- The upper front panel of an automatic vehicle, above the slot through which its laser scanner looks.
- Datum: floor level at the vehicle's middle.
- It continues the covers' surface: a nose arc of R630 at z = 66, centred 170 mm behind the middle, and R80 corners centred 240 mm to each side and 325 ahead, all leaning in by 4 degrees.
- Below: keep clear from z = 108 to 130 for the scanner. Above: a lid begins at z = 187. Side covers end 348 mm ahead of the middle.
- Two upright steel blades at ±19.5 degrees on the nose arc, with M4 threads at z = 148 and 172.
- At z = 160 it takes a display body of 59 × 37 mm, 154 mm to the right, and a 22 mm lamp 23 degrees to the left.
- A stop button with a 28 mm collar stands on the chassis at the right corner, 48 degrees from straight ahead. Its blow must not reach this panel.
- 300 a year.

This is a curved strip with no load of its own, so 3 mm ABS is vacuum formed to the covers' surface and trimmed by router. A moulding tool would not pay at 300 a year.

The strip runs from z = 134 to 186. That leaves the scanner 4 mm more than it asks and a 1 mm seam under the lid. Its ends stop 349 mm ahead of the middle, for the same seam at the side covers.

Two screws on each blade, 24 mm apart in height, keep the strip from tipping. Their holes are 5.5 mm, because the blades are welded.

The display gets a window of 60 × 38 mm and the lamp a 22.5 mm hole. The stop button's hole is 30 mm, so its collar passes with 1 mm all round and the chassis takes the blow.

CAD program (FreeCAD, mm):

```python
"""Brow."""

import math
import FreeCAD as App
import Part
from FreeCAD import Vector

COVER_HOLE = 5.5  # in covers and panels, to take up the scatter of welded frames
HALF_W, HALF_L, END_R, CORNER_R = 320, 460, 630, 80
LEAN = 4
WALL = 3
SEAM = 1
BAND_Z0 = 66
BROW_Z = 134
BAND_Z1 = 186
NOTCH_Y = 348
CORNER_X, END_Y = HALF_W - CORNER_R, END_R - HALF_L
END_ANGLE = math.degrees(math.asin(CORNER_X / (END_R - CORNER_R)))
CORNER_Y = (END_R - CORNER_R) * math.cos(math.radians(END_ANGLE)) - END_Y
PANEL_Z, PANEL_HOLE = 160, 22.5  # IEC 60947-5-1 22 mm fitting
DISPLAY_X, DISPLAY_WINDOW = -154, (60, 38, 4)
STOP_ANGLE = 42
LAMP_ANGLE = 23
STOP_HOLE = 30
BROW_STAY_ANGLE = 19.5
BROW_SCREW_Z = (148, 172)
UP = Vector(0, 0, 1)
BACK = Vector(0, 1, 0)


def lean(z):
    return (z - BAND_Z0) * math.tan(math.radians(LEAN))


def on_end(angle):
    turn = App.Placement(Vector(0, END_Y, 0), App.Rotation(UP, angle - 90))
    return turn * App.Placement(Vector(END_R, 0, 0), App.Rotation())


def on_corner(angle, side=-1):
    turn = App.Placement(Vector(side * CORNER_X, -CORNER_Y, 0), App.Rotation(UP, side * (90 - angle) - 90))
    return turn * App.Placement(Vector(CORNER_R, 0, 0), App.Rotation())


def skin(z):
    """From a place on the outline at floor level, X pointing outward, up to the covers' face at height z, Z pointing out of it."""
    return App.Placement(Vector(-lean(z), 0, z), App.Rotation(BACK, 90 - LEAN))


BROW_STAYS = [on_end(k * BROW_STAY_ANGLE) for k in (-1, 1)]
BROW_SCREWS = [at * skin(z) for at in BROW_STAYS for z in BROW_SCREW_Z]
STOP_AT = on_corner(STOP_ANGLE) * App.Placement(Vector(-lean(PANEL_Z), 0, PANEL_Z), App.Rotation(Vector(1, 1, 1), 120))
LAMP_AT = on_end(LAMP_ANGLE) * skin(PANEL_Z)


def pierce(shape, d, places):
    depth = WALL + 6
    drill = Part.makeCylinder(d / 2, depth, Vector(0, 0, 2 - depth))
    for at in places:
        shape = shape.cut(drill.transformed(at.toMatrix()))
    return shape


def bend(z0, z1, r, centre, start, angle):
    """A stretch of the leaning wall, swept about an upright axis through centre."""
    r0, r1 = r - lean(z0), r - lean(z1)
    section = Part.Face(Part.makePolygon([
        Vector(r0, 0, z0),
        Vector(r0 - WALL, 0, z0),
        Vector(r1 - WALL, 0, z1),
        Vector(r1, 0, z1),
        Vector(r0, 0, z0),
    ]))
    wall = section.revolve(Vector(0, 0, 0), UP, angle)
    return wall.rotated(Vector(0, 0, 0), UP, start).translated(centre)


def band(z0, z1, start):
    """A strip of the hull's wall round the nose, from y = -start on."""
    end = bend(z0, z1, END_R, Vector(0, END_Y, 0), -90 - END_ANGLE, 2 * END_ANGLE)
    left = bend(z0, z1, CORNER_R, Vector(-CORNER_X, -CORNER_Y, 0), -180, 90 - END_ANGLE)
    right = bend(z0, z1, CORNER_R, Vector(CORNER_X, -CORNER_Y, 0), -90 + END_ANGLE, 90 - END_ANGLE)
    strip = end.multiFuse([left, right]).removeSplitter()
    front = Part.makeBox(2 * HALF_W, HALF_L, z1 - z0 + 20, Vector(-HALF_W, -start - HALF_L, z0 - 10))
    return strip.common(front)


def outer_rims(shape):
    """The edges of all openings in the faces that look forward."""
    edges = []
    for face in shape.Faces:
        u0, u1, v0, v1 = face.ParameterRange
        if face.normalAt((u0 + u1) / 2, (v0 + v1) / 2).y < -1e-6:
            for rim in face.Wires:
                if not rim.isSame(face.OuterWire):
                    edges.extend(rim.Edges)
    return edges


width, height, corner = DISPLAY_WINDOW
window = Part.makeBox(width, HALF_L, height, Vector(DISPLAY_X - width / 2, -HALF_L, PANEL_Z - height / 2))
window = window.makeFillet(corner, [e for e in window.Edges if e.Length > HALF_L - 1])

panel = band(BROW_Z, BAND_Z1, NOTCH_Y + SEAM)
panel = panel.cut(window)
panel = pierce(panel, PANEL_HOLE, [LAMP_AT])
panel = pierce(panel, STOP_HOLE, [STOP_AT])
panel = panel.makeChamfer(0.4, outer_rims(panel))
panel = pierce(panel, COVER_HOLE, BROW_SCREWS)

result = panel
Part.show(result)
```
